- Guides the foot of one rover wheel's upright. The spring acts elsewhere, so this part bears no weight.
- Datum: middle of the pivot axis, x along it, y outward.
- Inner ends: two hangers, 68 mm clear inside, centred at x = ±75, each with a 12 mm pivot screw. Flanged bushes 12 x 14 x 12, flange 1 mm, with 0.5 mm end play.
- Outer end: ball joint GEG12 centred at y = 197; outer ring 26 mm across, 9 mm wide. It must not pull out downward or upward.
- Loads at the ball: 850 N outward at rest, plus 1.3 kN fore and aft when the wheel locks.
- Motion: about 7° up and down.
- It runs 180 mm above stony ground, in grit and water.
- Four per year.

Fore-and-aft load on a single arm would be pure bending. Two legs from pivots 150 mm apart turn it into push and pull: 1.3 kN gives about 1.8 kN in each leg, and the outward pull adds 0.45 kN. On a leg about 36 x 15 mm that is some 4 MPa. Bending adds more. The end play can leave all the thrust along x to one eye; the other eye then pulls its leg with 2.1 kN straight inward, 51 mm beside the leg's middle near the tip. That is about 110 N m, or 34 MPa, so nearly 40 MPa in all, where 7075-T6 yields at over 400.

So strength doesn't set the thickness; the ball joint does. A 3 mm lip, the 9 mm ring, a 1.3 mm circlip groove and 1.7 mm of edge make 15 mm. The seat is bored from one side, 0.03 mm under the ring's size, and the lip's bore is 24 mm.

At the pivots the plate stays 26 mm thick, which leaves 6 mm round the 14 mm bush bores. Each eye is 65.5 mm wide, to fill its hanger less flanges and play.

It is milled from 7075 plate. Each eye is reamed from its own side.

CAD program (build123d, mm):

```python
"""Lower wishbone. Two legs take the wheel's pull and braking to the chassis. It carries no weight, so it is thick only at its eyes.
It is fitted with its +z down, so that it rests on the ball joint's ring by the shoulder; a circlip shuts the seat."""

import math
from build123d import *

CUP_FIT = 0.03
LEAD_IN = 0.5
TYRE_D = 560
AXLE_Z = TYRE_D / 2
KINGPIN_Y = 381
KINGPIN_LEAN = 8
HEAD_LUG, BALL_DOWN = (-61, 120), 100
BALL_JOINT = (12, 26, 22, 15, 9)  # GEG12: bore, outside, ball, widths of the inner and the outer ring
BALL_SEAT_D = round(BALL_JOINT[1] - CUP_FIT, 2)
BALL_GROOVE = (27, 1.3)
LEG_T = 15
UPPER_BONE = 106
BONE_T = 26
POST_W = 80
POST_WALL = 6
LEG_X = 75
BUSH_D = 14
END_PLAY = 0.5
X, Y, Z = (1, 0, 0), (0, 1, 0), (0, 0, 1)
MIDDLE = [(0, 0)]


def face(origin, normal):
    """A plane to drill into or to screw onto. Its own x is the piece's x, or y on a face that looks along x."""
    return Plane(origin, x_dir=Y if abs(normal[0]) > 0.9 else X, z_dir=normal)


def level(z, way=1):
    return face((0, 0, z), (0, 0, way))


def both(v):
    return -v, v


def outline(corners, plane=Plane.XY):
    """A face through corners (u, v); a third number rounds that corner, or chamfers it if negative."""
    points, edges, ends = [Vector(*c[:2]) for c in corners], [], []
    for k, (corner, p) in enumerate(zip(corners, points)):
        size = corner[2] if len(corner) > 2 else 0
        a, b = (points[k - 1] - p).normalized(), (points[(k + 1) % len(points)] - p).normalized()
        half = math.radians(a.get_angle(b)) / 2
        back = size / math.tan(half) if size > 0 else -size
        ends.append((p + a * back, p + b * back))
        if size > 0:
            edges.append(Edge.make_three_point_arc(ends[-1][0], p + (a + b).normalized() * size * (1 / math.sin(half) - 1), ends[-1][1]))
        elif size:
            edges.append(Edge.make_line(*ends[-1]))
    edges += [Edge.make_line(p[1], q[0]) for p, q in zip(ends, ends[1:] + ends[:1]) if (q[0] - p[1]).length > 1e-6]
    flat = Face(Wire(edges))
    return plane * (flat if flat.normal_at().Z > 0 else -flat)


def holes(plane, points, *steps, sink=0):
    """Holes into a face: each step is a diameter and the depth that it reaches; sink is a countersink's diameter."""
    section, top = [(0, 0)], 0
    if sink:
        top = (sink - steps[0][0]) / 2
        section.append((sink / 2, 0))
    for d, depth in steps:
        section += [(d / 2, -top), (d / 2, -depth)]
        top = depth
    tool = Solid.revolve(Face(Wire.make_polygon([(r, 0, z) for r, z in [*section, (0, -top)]])), 360, Axis.Z)
    add([plane.location * Pos(*p) * tool for p in points], mode=Mode.SUBTRACT)


def block(xs, ys, zs, radius=0, mode=Mode.ADD):
    """A box between these limits, with its upright edges rounded."""
    extrude(outline([(xs[0], ys[0], radius), (xs[1], ys[0], radius), (xs[1], ys[1], radius), (xs[0], ys[1], radius)], level(zs[0])), zs[1] - zs[0], dir=Z, mode=mode)


LEAN = Rot(KINGPIN_LEAN, 0, 0)


def on_kingpin(out, up):
    """y and z of a point given across and along the kingpin."""
    return tuple((LEAN * Pos(0, out, up)).position)[1:]


HEAD_PIVOT, BALL_CENTRE = ((KINGPIN_Y + y, AXLE_Z + z) for y, z in (on_kingpin(*HEAD_LUG), on_kingpin(0, -BALL_DOWN)))
PIVOT_Y = HEAD_PIVOT[0] - UPPER_BONE
LOWER_BONE = BALL_CENTRE[0] - PIVOT_Y
EYE_W = POST_W - 2 * POST_WALL - 2 - END_PLAY


def cross_holes(half, points, d):
    holes(face((half, 0, 0), X), points, (d, 2 * half))


def mirrored(half):
    """An outline from its right half."""
    return half + [(-p[0], *p[1:]) for p in half[::-1]]


inner, outer, tip, thin = LEG_X - EYE_W / 2, LEG_X + EYE_W / 2, 21, LEG_T / 2
side = [(0, LOWER_BONE - 58, 10), (outer - 32, BONE_T / 2, 8.5), (inner, BONE_T / 2), (inner, -BONE_T / 2), (outer, -BONE_T / 2), (outer, 32, 20), (tip, LOWER_BONE - 24, 20), (tip, LOWER_BONE + tip, tip - 1)]
with BuildPart() as bone:
    extrude(outline(mirrored(side)[:-1]), BONE_T / 2, both=True)
    for way in (-1, 1):
        block(both(outer), (BONE_T / 2, LOWER_BONE + tip), sorted((way * thin, way * BONE_T)), mode=Mode.SUBTRACT)
    holes(level(thin), [(0, LOWER_BONE)], (BALL_SEAT_D, thin + BALL_JOINT[4] / 2), (24, 2 * thin), sink=BALL_JOINT[1] + 2 * LEAD_IN)
    holes(level(BALL_JOINT[4] / 2 + BALL_GROOVE[1]), [(0, LOWER_BONE)], BALL_GROOVE)
    cross_holes(outer, MIDDLE, BUSH_D)

result = bone.part
```
